- Ends the lowest section of a soft hanging arm and carries its vacuum gripper; two a year.
- Datum: arm axis, mid-plane z = 0, up positive.
- Above: three muscles end at z = +12 on a 32 mm circle, at 60, 180 and 300°. Each has a 6.9 mm pilot 3 mm long and an M4 × 16 cap screw from below, and pulls up to 215 N in a straight arm, and up to 300 N on the outside of a full bend.
- Above, on the axis: an M10 × 1 shank 10 mm long with a 10 × 1 O-ring brings the vacuum. Its collar also presses down on the hub's top face with the pull of all three muscles, 645 N in a straight arm.
- A foam sleeve of 47 mm bore grips the top.
- Below: the gripper's top face, 44 mm across, meets the hub at z = -7. Its bore is 22 mm, and a nut inside reaches up to z = -16.9.
- The gripper's M8 stem is threaded up to z = -8.5. Above that is a 5.8 mm nose to z = -2, with a 1 mm O-ring in a 4.4 mm groove at z = -3.5.
- Gripper and load: 0.4 kg. A 25 mm strap binds a fabric cover round the hub.

The vacuum has to cross from the spine above to the gripper stem below without a leak, so the hub is built round one central bore. The M10 hole comes down to z = -1.5 and the M8 hole comes up to about z = -5. Between them stays a 6 mm land. Round the 4.4 mm groove it leaves 0.8 mm for the 1 mm O-ring. Land and M8 thread are cut in one set-up, so the ring sits centrally.

A 21.6 mm spigot centres the gripper with 0.2 mm of clearance all round. It stops at z = -16, 0.9 mm above the nut.

The screw heads sit in 8 mm bores that rise to z = +2. That leaves 6.5 mm of acetal under the pilots to take the clamping. These bores lie under the gripper, so it must come off before a muscle can be changed.

Milling from a block suits two a year. Slots through the 64 mm rim save weight at the arm's far end.

The model, in CadQuery:

```python
"""Wrist hub."""

import math
import cadquery as cq

HUB_D, RIM_Z = 64, 7  # the rim reaches RIM_Z each side of the middle
BOSS_D, BOSS_Z = 48.5, 12  # the spigot on top, for the foam sleeve
EDGE = 0.5
MUSCLE_R = 16
PORTS, SEATS = (0, 120, 240), (60, 180, 300)  # angles from which the slots are set out, and those of the muscles that end here
SLOT_R, SLOT_W, SLOT_FROM, SLOT_ARC = 27.5, 6, 38, 58  # lightening slots
SPINE_PORT_D, SPINE_THREAD, SPINE_DEPTH = 10, 11.5, 13.5  # M10 x 1
SEAL_ROOM, SEAL_DEPTH = 2.4, 0.8  # a recess this much wider than its port squeezes an O-ring of 1 mm cord by 20%
PILOT_BORE = 7
PILOT_H = 3
HEAD_BORE, HEAD_SEAT_Z = 8, 2  # for the end plugs' screws
TAP_DRILL = {3: 2.5, 4: 3.3, 5: 4.2, 8: 6.8, 10: 9}
CLEAR = {4: 4.5, 6: 6.6}
WRIST_BOSS_D, WRIST_BOSS_Z = 21.6, 16  # under the wrist hub: it centres the gripper and takes its stem
STEM_D = 8
STEM_THREAD = 9
STEM_HOLE = 11
LAND_D = 6


def polar(r, azimuth):
    return r * math.cos(math.radians(azimuth)), r * math.sin(math.radians(azimuth))


def hub_side(rim_d=HUB_D, boss_d=BOSS_D, boss_z=BOSS_Z):
    """Half of a hub's outline, from its rim to the axis at one face."""
    rim = [(rim_d / 2, RIM_Z - EDGE), (rim_d / 2 - EDGE, RIM_Z)]
    return rim + [(boss_d / 2, RIM_Z), (boss_d / 2, boss_z - EDGE), (boss_d / 2 - EDGE, boss_z), (0, boss_z)]


def turned(outline):
    """The outline of radii and heights, revolved about z."""
    return cq.Workplane("XZ").polyline(outline).close().revolve(360, (0, 0, 0), (0, 1, 0))


def seal_recess(d):
    return d + SEAL_ROOM, SEAL_DEPTH


SPINE_PORT = seal_recess(SPINE_PORT_D), (SPINE_PORT_D, SPINE_THREAD), (TAP_DRILL[SPINE_PORT_D], SPINE_DEPTH)


def arc_slot(start, end):
    """A slot through the hub, its middle line an arc of SLOT_R between two angles."""
    inner, outer, middle = SLOT_R - SLOT_W / 2, SLOT_R + SLOT_W / 2, (start + end) / 2

    def tip(azimuth, outward):
        x, y = polar(SLOT_R, azimuth)
        dx, dy = polar(SLOT_W / 2, azimuth + outward)
        return x + dx, y + dy

    return (
        cq.Workplane("XY")
        .moveTo(*polar(inner, start))
        .threePointArc(polar(inner, middle), polar(inner, end))
        .threePointArc(tip(end, 90), polar(outer, end))
        .threePointArc(polar(outer, middle), polar(outer, start))
        .threePointArc(tip(start, -90), polar(inner, start))
        .close()
        .extrude(BOSS_Z, both=True)
    )


top = cq.Workplane("XY", origin=(0, 0, BOSS_Z))
seats = [polar(MUSCLE_R, a) for a in SEATS]

hub = turned(hub_side()[::-1] + [(r, -z) for r, z in hub_side(HUB_D, WRIST_BOSS_D, WRIST_BOSS_Z)])

# Pilot bores for the end plugs, which are screwed from below; and slots outside them for lightness.
hub = hub.copyWorkplane(top).pushPoints(seats).cboreHole(CLEAR[4], PILOT_BORE, PILOT_H + EDGE)
hub = hub.cut(
    cq.Workplane("XY", origin=(0, 0, -BOSS_Z)).pushPoints(seats).circle(HEAD_BORE / 2).extrude(BOSS_Z + HEAD_SEAT_Z)
)
for azimuth in PORTS:
    hub = hub.cut(arc_slot(azimuth + SLOT_FROM, azimuth + SLOT_FROM + SLOT_ARC))

for d, depth in SPINE_PORT:
    hub = hub.cut(top.circle(d / 2).extrude(-depth))

# the stem's hole ends in the drill's point
stem_r, tap_r = STEM_D / 2, TAP_DRILL[STEM_D] / 2
hub = hub.cut(
    turned(
        [
            (0, -WRIST_BOSS_Z),
            (stem_r, -WRIST_BOSS_Z),
            (stem_r, STEM_THREAD - WRIST_BOSS_Z),
            (tap_r, STEM_THREAD - WRIST_BOSS_Z),
            (tap_r, STEM_HOLE - WRIST_BOSS_Z),
            (0, STEM_HOLE - WRIST_BOSS_Z + 0.3 * TAP_DRILL[STEM_D]),
        ]
    )
)
hub = hub.cut(cq.Workplane("XY").circle(LAND_D / 2).extrude(WRIST_BOSS_Z, both=True))

result = hub
```
